A small boxing figure throws this arm through 80 degrees, up to three times a second, and 400 are needed a year. With the arm hanging, and measured from the point where its 6 mm shaft leaves the flat shoulder, the wrist's centre is 24 mm forward, 45 mm down and 18 mm outward, and the forearm points forward and 29 degrees down in a plane that leans out by 16 degrees. It takes a steel fist with a 6.03 mm shank 10 mm long, and a sleeve with a 14.4 mm bore over the last 18 mm. A groove in the shoulder, 4.4 mm wide, 3.4 mm deep and 9.2 mm from the shaft's axis, is there to stop the swing. A 4 mm pin can travel in it from 30 to 117 degrees above straight forward. A blocked punch puts 0.6 N m through the shaft.

A light arm moves fast on little finger force, and this one is seen close up. I sand cast it in aluminium A356 and buff it, with the elbow fixed in the bend that the wrist's place asks for. One plain pattern can also serve a left arm, since only the machining is handed.

The shoulder face is milled 0.2 mm off the body, and the forearm is 13.4 mm thick, so the sleeve slides on.

The shaft hole is reamed to 6 mm right through, and a 2 mm spring pin crosses it. At 0.6 N m each end of the pin carries 100 N, about 50 MPa on its hollow section.

A 4 mm dowel, pressed in 9.2 mm from the shaft, stands 3.2 mm out into the shoulder's groove and ends the swing both ways. The wrist is faced and reamed to 6 mm for the fist's shank.

CAD program (CadQuery, mm):

```python
"""Right arm, drawn in its own leaning plane: x forward, y up along that plane, z square to it and outward.
The origin is on the shaft's axis, 5.5 mm outward of the flat shoulder."""

import math
import cadquery as cq


def polar(radius, degrees, centre=(0, 0)):
    angle = math.radians(degrees)
    return centre[0] + radius * math.cos(angle), centre[1] + radius * math.sin(angle)


RIGHT = -1
DRAFT = 1.5
STOCK = 1.5  # on machined faces of castings
DOWEL_PRESS = 0.02  # a bought steel dowel is pressed in; this comes off the reamer
SHOULDER_D = 6
ARM_STOP = (4, 10)
ARM_STOP_AT = (9.2, 35)
ARM_STOP_OUT = 3.2
ARM_Y, ARM_SPLAY, ARM_FACE = 36, 16, 30.7
CUFF, FOREARM_SLOPE, FOREARM_L, FOREARM_D = (8, -38), -29, 18, 13.4
ARM = [(1.5, 13.3, 2.5, 1.8, -90), (1.5, 11.5, 7, 5, -90), (1.5, 7, 11.5, 8, -90), (1.5, 0, 13.4, 9.4, -92), (0.5, -10, 11.5, 9, -98),
       (-1.3, -18, 9, 8.1, -98), (-2.4, -24.5, 8, 7.8, -90), (-1.5, -30.5, 8.4, 8, -62), (2.8, -34.9, 7.6, 7.3, -36),
       *[(*polar(along, FOREARM_SLOPE, CUFF), FOREARM_D / 2, FOREARM_D / 2, FOREARM_SLOPE) for along in (0, 8, FOREARM_L + STOCK)]]
TIP_SHANK = (6, 10)
ARM_PIN_Y = 35.5


def section(reach, half):
    """An oval across x, reaching that far each way along y and half wide along z. Both halves have draft."""
    lean, edges = 2 * math.tan(math.radians(DRAFT)) * half, []
    turns = [k * math.pi / 200 for k in range(201)]
    rise = [math.sin(t) if 0 < k < 200 else 0 for k, t in enumerate(turns)]
    for way in (1, -1):
        fine = [cq.Vector(0, (reach - lean * r * (1 - r)) * math.cos(t), way * half * r) for t, r in zip(turns, rise)]
        run = [0]
        for a, b in zip(fine, fine[1:]):
            run.append(run[-1] + (b - a).Length)
        points = [fine[0]]
        for k in range(1, 10):
            s = run[-1] * k / 10
            i = sum(r <= s for r in run) - 1
            points.append(fine[i] + (fine[i + 1] - fine[i]) * ((s - run[i]) / (run[i + 1] - run[i])))
        points.append(fine[-1])
        ends = [cq.Vector(0, -lean, out * way * half).normalized() * (run[-1] / 10) for out in (1, -1)]
        edges.append(cq.Edge.makeSpline(points, tangents=ends, parameters=list(range(11)), scale=False))
    return cq.Wire.assembleEdges(edges)


def even(rows, count):
    """Rows at even steps, on curves that pass through the given ones and never overshoot them."""
    steps = [math.hypot(b[0] - a[0], max(abs(v - u) for u, v in zip(a[1:4], b[1:4]))) for a, b in zip(rows, rows[1:])]
    rates = [[(v - u) / h for u, v in zip(a, b)] for a, b, h in zip(rows, rows[1:], steps)]
    slopes = [rates[0], *([2 * p * q / (p + q) if p * q > 0 else 0 for p, q in zip(a, b)] for a, b in zip(rates, rates[1:])), rates[-1]]
    out = []
    for i in range(count):
        s, k = i * sum(steps) / (count - 1), 0
        while k < len(steps) - 1 and s > steps[k]:
            s, k = s - steps[k], k + 1
        t, h = s / steps[k], steps[k]
        out.append([(1 + 2 * t) * (1 - t) ** 2 * a + t * (1 - t) ** 2 * h * p + t * t * (3 - 2 * t) * b + t * t * (t - 1) * h * q
                    for a, b, p, q in zip(rows[k], rows[k + 1], slopes[k], slopes[k + 1])])
    return out


def bore(place, d, depth):
    """A drilled hole along the place's z axis, with the drill's point beyond its depth."""
    hole = (
        cq.Workplane("XZ")
        .polyline([(0, 0), (d / 2, 0), (d / 2, depth), (0, depth + 0.3 * d)])
        .close()
        .revolve(360, (0, 0), (0, 1))
    )
    return hole.val().moved(place)


def arm_frame(side):
    """From the point on the shaft's axis 30.5 mm inward of the flat shoulder, to the arm's own plane."""
    return cq.Location((0, side * ARM_Y, 0), (1, 0, 0), 90 + side * ARM_SPLAY)


def arm_casting():
    """One pattern serves both arms."""
    return cq.Solid.makeLoft([section(depth, width).moved(cq.Location((x, y, 0), (0, 0, 1), heading))
                              for x, y, depth, width, heading in even(ARM, 26)])


side = RIGHT
back = arm_frame(side).inverse
shoulder = back * cq.Location((0, side * ARM_FACE, 0), (1, 0, 0), -90 * side)  # z outward along the shaft
pin = back * cq.Location((-13, side * ARM_PIN_Y, 0), (0, 1, 0), 90)  # z forward
# z along the forearm, from the wrist
wrist = (
    cq.Location((*polar(FOREARM_L, FOREARM_SLOPE, CUFF), 0), (0, 0, 1), FOREARM_SLOPE)
    * cq.Location((0, 0, 0), (0, 1, 0), 90)
)

result = (
    cq.Workplane(obj=arm_casting())
    .cut(cq.Workplane(cq.Plane(shoulder)).circle(25).extrude(-10))  # the face that runs on the shoulder
    .cut(cq.Workplane(cq.Plane(wrist)).circle(10).extrude(5))  # the wrist
    .cut(bore(shoulder, SHOULDER_D, 18))
    .cut(bore(shoulder * cq.Location((*polar(*ARM_STOP_AT), 0)), ARM_STOP[0] - DOWEL_PRESS, ARM_STOP[1] - ARM_STOP_OUT + 0.6))
    .cut(bore(pin, 2, 20))
    .cut(bore(wrist * cq.Location((0, 0, 0), (1, 0, 0), 180), TIP_SHANK[0], TIP_SHANK[1] + 2))
)
```
